Needed: 1,500 a year of a part that holds a ball bearing's outer ring against its shoulder, deep inside a robot joint. Distances run from the ring's exposed face towards the open side.

- Bearing: outer ring 27 mm outside, about 25 inside; the inner ring and the seals must not be touched.
- Surrounding bore: 27.5 mm up to 1.0, then an M28 x 0.5 thread to 3.6, where it ends in a flat brake face.
- A brake disc rubs on that face, so nothing may stand beyond 3.6.
- A 22 mm shaft turns through the middle.
- Thrust: 90 N either way, reversing.
- It is tightened from the open side, where only a tube-shaped tool can reach, and must come out again for service.

The thread is given, so this becomes a ring nut: turned and threaded from bar in free-cutting steel, then slotted and blackened.

It is 3.4 mm long and ends 0.2 mm below the brake face. The first part is a plain nose, 26.8 mm across, which passes the unthreaded bore and presses on the outer ring only. The 25 mm bore keeps off the bearing's seals and leaves 1.5 mm round the shaft.

About 1.9 mm of full thread engages. The thrust spread over it is 90 / (π × 27.5 × 1.9) = 0.55 MPa, so the short thread is ample. But the reversing thrust could work the nut loose, and 0.4 of a turn back would bring it up to the brake face. So a little low-strength threadlocker goes on the thread, kept away from the bearing; the spanner can still undo it. Four slots, 2.5 mm wide and 1 mm deep, run right across the ring's face for a tube spanner; a hexagon would have no room in the bore.

The part in CadQuery (millimetres):

```python
"""Bearing nut. z = 0 is the slotted face, at the open side; z rises to the nose, which meets the bearing's outer ring at 3.4."""

import cadquery as cq

BOND = 0.04
EDGE = 0.2
FINE, SLOT_W, DRIVE_SLOTS = 0.5, 2.5, 4  # pitch of the ring threads, and the slots for their tube spanners
NUT_D, NUT_BORE, NUT_NOSE_D, NUT_T, NUT_THREAD, NUT_SLOT = 28, 25, 26.8, 3.4, 2.1, 1  # ring nut M28 x 0.5

NUT_OUTSIDE = [
    ((NUT_D - BOND) / 2 - EDGE, 0),
    ((NUT_D - BOND) / 2, EDGE),
    ((NUT_D - BOND) / 2, NUT_THREAD),
    (NUT_NOSE_D / 2, NUT_THREAD + FINE),
    (NUT_NOSE_D / 2, NUT_T - EDGE),
    (NUT_NOSE_D / 2 - EDGE, NUT_T),
]
NUT_INSIDE = [(NUT_BORE / 2 + EDGE, 0), (NUT_BORE / 2, EDGE), (NUT_BORE / 2, NUT_T)]


def drive_slots(d, depth):
    """The slots for a tube spanner, across the face of a ring."""
    return (
        cq.Workplane("XY")
        .polarArray(d / 2, 0, 360, DRIVE_SLOTS)
        .rect(2 * SLOT_W, SLOT_W)
        .extrude(depth)
    )


nut = (
    cq.Workplane("XZ")
    .polyline([*NUT_OUTSIDE, *reversed(NUT_INSIDE)])
    .close()
    .revolve(360, (0, 0), (0, 1))
    .cut(drive_slots(NUT_BORE, NUT_SLOT))
)

result = nut
```
